Please design the body ring of a hand-held dice spinner shaped like a pocket watch. Measure from the wheel axis and the ring's middle plane; 0° is right, 90° the top.

- Covers, one each side: inner face at 8.2 mm; spigot radius 35.85, 2 high, then a 45° cone to radius 36.85. Three lugs, 10° wide, 0.6 high at the edge with 45° backs, reach radius 36.85 at −90°, 20° and 160°. They lock by a 12° clockwise twist. A sprung nose 22° clockwise of each lug reaches radius 36.5 and must click at both ends.
- Carrier, from the back: radius 35.9, ribs 3.8 wide to radius 36.8 at −40°, 50°, 130° and 220°. It stops 4.2 in front of the middle plane.
- Collar, at the top: flange 20.4 across, seated 38.6 from the axis; sleeve 14.08. It pushes inwards with 30 N.

Indoor use, up to 40 °C. 150 a year.

Two bayonets, four guides and a collar seat in one ring would need a complicated mould, so at 150 a year I print it in PLA. It lies on its front edge, and the carrier's guides, 4 mm wide and blind at the front, open upwards.

The bore has a radius of 36 mm, which gives the spigots 0.15 mm of play. Cover seats and lug channels are 45° cones, so neither side needs support. Each lug has an entry gate and a 12° channel, with a notch for the nose at both ends of the twist.

The outside radius is 40 mm, a 4 mm wall. The edges round off to radius 38.2 and leave the bed at about 45°.

The collar gets a flat, 20.8 mm across, with at least 2.6 mm of wall under it. Its 30 N spreads over about 170 mm², or 0.2 MPa. The 14 mm hole prints lying down, so its roof slopes at 45° to a short flat.

The model, in CadQuery:

```python
"""Case ring."""

import math
import cadquery as cq

PLAY = 0.2  # sliding fits, on each side
SNUG = 0.1  # pieces that are pushed into place, on each side
EASE = 0.2  # broken edges
CASE_R, FACE_R, SEAT_R = 40, 38.2, 37
CASE_HALF, CREST_HALF = 12.5, 8  # half the thickness, and half the straight part of the rim
BORE_R = 36
GUIDE_W, GUIDE_ANGLES = 4, (-40, 50, 130, 220)
COVER_R = 36.85
COVER_AT, GROUND = 8.2, 2.8  # the cover's inner face, and the thickness of its plate under the raised ornament
RELIEF = CASE_HALF - COVER_AT - GROUND
SPIGOT_R, SPIGOT_H = 35.85, 2
LUG_ANGLES = (-90, 20, 160)  # a bayonet; uneven, so that a cover goes in only one way up
LUG_H, LUG_ARC, TWIST = 0.6, 10, 12  # a twist to the left, of about 0.2 N m, frees the cover
NOSE_ANGLE = -22
NOSE_W, NOSE_H, NOSE_BITE = 2.8, 1, 0.5  # flanks of 35 degrees
PLATE_T = 1.4
FLOOR_AT = 2.8
COLLAR_D = 20.4
COLLAR_SEAT = 38.6
SLEEVE_D = 14


def at_lugs(body, turn):
    """Copies of a body, one for each lug; turn is measured from the lug's middle."""
    copies = [body.rotate((0, 0, 0), (0, 0, 1), angle + turn).val() for angle in LUG_ANGLES]
    return cq.Workplane(obj=cq.Compound.makeCompound(copies))


def arcs(section, start, sweep):
    """A section in radius and height, swept round beside each lug; start is measured from the lug's middle."""
    swept = cq.Workplane("XZ").polyline(section).close().revolve(sweep, (0, 0, 0), (0, 1, 0))
    return at_lugs(swept, start)


def notches(turn):
    """The notches in the ring for the noses of a cover's fingers."""
    notch = (
        cq.Workplane("XY", origin=(BORE_R + NOSE_BITE + SNUG, 0, -2 * PLAY))
        .polyline([(0, 0), (-NOSE_H, NOSE_W / 2), (-3 * NOSE_H, NOSE_W / 2),
                   (-3 * NOSE_H, -NOSE_W / 2), (-NOSE_H, -NOSE_W / 2)])
        .close()
        .extrude(GROUND + RELIEF)
    )
    return at_lugs(notch, NOSE_ANGLE + turn)


def bayonet_seat():
    """What the ring gives up for one cover: a gate and a channel for each lug, and a notch for each nose, shut and open."""
    half, outer = LUG_ARC / 2 + math.degrees(PLAY / SEAT_R), SEAT_R + SNUG
    cone, roof = outer - SPIGOT_R, LUG_H + COVER_R - SPIGOT_R + SNUG

    def section(top):
        return [(SPIGOT_R, -SNUG - cone), (outer, -SNUG), (outer, top - cone), (SPIGOT_R, top)]

    channels = arcs(section(roof), -half, TWIST)
    gates = arcs(section(GROUND + RELIEF), TWIST - half, 2 * half)
    return channels.union(gates).union(notches(0)).union(notches(TWIST))


neck = COVER_AT + SPIGOT_H - SPIGOT_R  # the covers' conical seats lie at this depth plus the radius
ring = (
    cq.Workplane("XZ")
    .moveTo(CASE_R, 0)
    .lineTo(CASE_R, CREST_HALF)
    .tangentArcPoint((FACE_R, CASE_HALF), relative=False)
    .lineTo(SEAT_R + EASE, CASE_HALF)
    .lineTo(SEAT_R, CASE_HALF - EASE)
    .lineTo(SEAT_R, neck + SEAT_R)
    .lineTo(BORE_R, neck + BORE_R)
    .lineTo(BORE_R, 0)
    .mirrorX()
    .revolve(360, (0, 0, 0), (0, 1, 0))
)

# Bayonets for the covers, and blind guides for the carrier
seat = bayonet_seat().translate((0, 0, COVER_AT))
ring = ring.cut(seat).cut(seat.rotate((0, 0, 0), (0, 1, 0), 180))
guide = (
    cq.Workplane("XY")
    .box(SEAT_R - SNUG, GUIDE_W, 2 * CASE_HALF, centered=(False, True, False))
    .translate((0, 0, FLOOR_AT + PLATE_T - 2 * CASE_HALF))
)
for angle in GUIDE_ANGLES:
    ring = ring.cut(guide.rotate((0, 0, 0), (0, 0, 1), angle))

# Hole and seat for the collar; the hole prints lying, so it has a roof of 45 degrees
sleeve_r = SLEEVE_D / 2
spring = sleeve_r / math.sqrt(2)  # where the roof leaves the circle
roof_at = sleeve_r + PLAY
roof_half = 2 * spring - roof_at
hole = (
    cq.Workplane("XZ")
    .moveTo(spring, -spring)
    .threePointArc((0, sleeve_r), (-spring, -spring))
    .lineTo(-roof_half, -roof_at)
    .lineTo(roof_half, -roof_at)
    .close()
    .extrude(-CASE_R)
)
collar_seat = (
    cq.Workplane("XZ", origin=(0, COLLAR_SEAT, 0))
    .circle(COLLAR_D / 2 + PLAY)
    .extrude(-CASE_R)
)
ring = ring.cut(hole).cut(collar_seat)

result = ring
```
